- Task: stiffen the plate that holds a crawler's travel drive. Two ribs share the work on each plate.
- Datum: sprocket axis, on the plate's inboard face; x forward, y inboard.
- The plate is 15 mm thick and 280 mm high, and runs forward to a cross plate at x = 217.
- That cross plate extends to y = 68.
- Peak track pull is 16.6 kN along x, in the track's middle plane at y = −120.
- Eight M12 bolts on a 105 mm radius round the axis are tightened from the ribs' side. Their heads reach a radius of 115 mm.
- Mud and stones collect here.
- Quantity: 400 a year.

The pull acts 112.5 mm from the plate's middle. The plate alone has a section modulus of 280 × 15² / 6 = 10,500 mm³, so it would see 178 MPa, and more with shocks. Two ribs 60 mm deep raise the modulus at their outer edge to about 42,500 mm³ and bring this bending down to about 50 MPa.

Each rib is laser-cut from 15 mm S355, the plate's own thickness, and welded along the plate and the cross plate. It is 217 mm long, so it fills the distance from the axis to the cross plate. The full depth runs from there back to a rounded knee 70 mm from the axis. Behind the knee it tapers to 15 mm, so that the stiffness fades out instead of ending in a hard corner.

Set flush with the plate's upper and lower edges, the ribs leave about 10 mm beside the nearest bolt heads for a socket.

The model, in CadQuery:

```python
"""Motor rib. x and y are the brief's; z = 0 is the middle of the rib's thickness, 132.5 mm above or below the sprocket axis."""

import cadquery as cq

TRACK_PITCH = 52.5
TRACK_LINKS = 78
SPROCKET_TEETH = 23
WHEEL_X = (TRACK_LINKS - SPROCKET_TEETH) * TRACK_PITCH / 4
MOTOR_PLATE_T = 15
RIB_DEPTH = 60
RIB_KNEE = 70
BEAM_REAR = -485
CROSS_T = 20

MOTOR_REACH = WHEEL_X + BEAM_REAR - CROSS_T

rib = (
    cq.Workplane("XY")
    .polyline([(0, 0), (MOTOR_REACH, 0), (MOTOR_REACH, RIB_DEPTH), (RIB_KNEE, RIB_DEPTH), (0, 15)])
    .close()
    .extrude(MOTOR_PLATE_T / 2, both=True)
    .edges(cq.selectors.NearestToPointSelector((RIB_KNEE, RIB_DEPTH, 0)))
    .fillet(30)
)

result = rib
```
